Please design the tube that makes up each half of our underwater robot's dry electronics housing. It sees 1 MPa of fresh water outside.

Measure from one end, z = 0. Plugs enter both ends, with shoulders at z = 0 and z = 300. Each plug is 129.9 mm across for 11 mm, then 128.9 mm to a depth of 30. Two O-rings of 2.5 mm cord sit in its 125.1 mm grooves, which start 15 and 23 mm in. It has four radial M4 taps 6.5 mm from the shoulder, at 30, 150, 210 and 330°.

At z = 226 two half-saddles, 20 mm wide and bored 136 mm, grip the tube over a rubber ring of 2.5 mm cord and must stop it sliding. Frame posts leave 140 mm across. The electronics need 115 mm clear inside. For trim, each tube should weigh 1.4 to 1.8 kg. The housing takes in 200 V AC, so each tube must be bonded to its earthed plugs through the screws. We need two a year.

The posts allow 140 mm, so the tube is 138 mm outside and slides in with 1 mm a side. It is turned from thick 6061 tube and hard anodised against fresh water. The countersinks are masked from the anodising, which insulates, so that the screws earth the tube.

The bore is 128 mm. The 5 mm wall carries 1 × 69 / 5 = 14 MPa and would collapse, as a long tube, only near 8 MPa. It also brings the weight to 1.6 kg. The saddles' rubber ring needs a 132 mm groove, which leaves 2 mm of wall and 33 MPa there; a 3 mm wall would be cut through. Around the groove a seat 20.6 mm wide and 135.2 mm across gives the saddles shoulders to stop against.

Each end is bored 130 mm for the first 12 mm, then 129 mm. The O-rings pass the screw holes almost unsqueezed and are compressed 22 percent only on the land beyond. The countersunk screws lie outside both seals, so their holes cannot leak into the housing.

The part in build123d (millimetres):

```python
"""Hull tube. z = 0 is the end farther from the saddles; the shallow seat takes a pair of saddles, which squeeze the rubber ring in its groove."""

import math
from collections import namedtuple
from build123d import *

STANDING = (Align.CENTER, Align.CENTER, Align.MIN)
LEAD_IN = 0.5
CLEAR = {3: 3.4, 4: 4.5, 5: 5.5}
HULL_D = 138
HULL_BORE = 128
TUBE_L = 300
RING_L = 80
HULL_LAND = 129
HULL_MOUTH = 130
MOUTH_L = 12
SPIGOT_L = 30
HULL_GROOVE_W = 3.15
HULL_SCREW_AT = 6.5
HULL_SCREWS = (30, 150, 210, 330)  # the plugs' taps are at these angles
SADDLE_SPAN = 532
SADDLE_AT, SEAT_W, SADDLE_SEAT, SADDLE_GROOVE = (SADDLE_SPAN - RING_L) / 2, 20.6, 135.2, 132
Drilling = namedtuple("Drilling", "at along d depth tap sink flat", defaults=(0, 0, False))


def polar(r, angle, z=0):
    return Vector(r * math.cos(math.radians(angle)), r * math.sin(math.radians(angle)), z)


def through(at, along, screw, depth, sunk=False):
    """A clearance hole; a countersink takes the ISO 10642 head."""
    return Drilling(Vector(at), Vector(along), CLEAR[screw], depth, 0, 2.24 * screw * sunk, True)


def drill(holes):
    for h in holes:
        with Locations(Plane(h.at, z_dir=h.along)):
            Cylinder(h.d / 2, h.depth, align=STANDING, mode=Mode.SUBTRACT)
            if h.tap:
                Cylinder(h.tap[0] / 2, h.tap[1], align=STANDING, mode=Mode.SUBTRACT)
            if h.sink:
                Cone(h.sink / 2, 0, h.sink / 2, align=STANDING, mode=Mode.SUBTRACT)
            if not h.flat:
                with Locations((0, 0, h.depth)):
                    Cone(h.d / 2, 0, 0.3 * h.d, align=STANDING, mode=Mode.SUBTRACT)


def half_section(steps):
    """The face between the axis and a run of (diameter, z) points, for a revolve about Z."""
    with BuildSketch(Plane.XZ) as sketch:
        with BuildLine():
            Polyline(*dict.fromkeys([(0, steps[0][1]), *((d / 2, z) for d, z in steps), (0, steps[-1][1])]), close=True)
        make_face()
    return sketch.sketch


def barrel(d, z0, z1, edge=LEAD_IN):
    """A plain diameter with both edges broken."""
    return [(d - 2 * edge, z0), (d, z0 + edge), (d, z1 - edge), (d - 2 * edge, z1)]


HULL_TUBE_HOLES = [through(polar(HULL_D / 2, a, z), -polar(1, a), 4, 6, sunk=True) for z in (HULL_SCREW_AT, TUBE_L - HULL_SCREW_AT) for a in HULL_SCREWS]

ends = [[(d, z + way * t) for d, t in ((HULL_MOUTH + 1, 0), (HULL_MOUTH, 0.5), (HULL_MOUTH, MOUTH_L), (HULL_LAND, MOUTH_L + 1.5), (HULL_LAND, SPIGOT_L + 2), (HULL_BORE, SPIGOT_L + 3))]
        for z, way in ((0, 1), (TUBE_L, -1))]
with BuildPart() as part:
    revolve(half_section(barrel(HULL_D, 0, TUBE_L)), Axis.Z)
    for d, width in ((SADDLE_SEAT, SEAT_W), (SADDLE_GROOVE, HULL_GROOVE_W)):
        with BuildSketch(Plane.XY.offset(SADDLE_AT)):
            Circle(HULL_D)
            Circle(d / 2, mode=Mode.SUBTRACT)
        extrude(amount=width / 2, both=True, mode=Mode.SUBTRACT)
    revolve(half_section(ends[0] + ends[1][::-1]), Axis.Z, mode=Mode.SUBTRACT)
    drill(HULL_TUBE_HOLES)

result = part.part
```
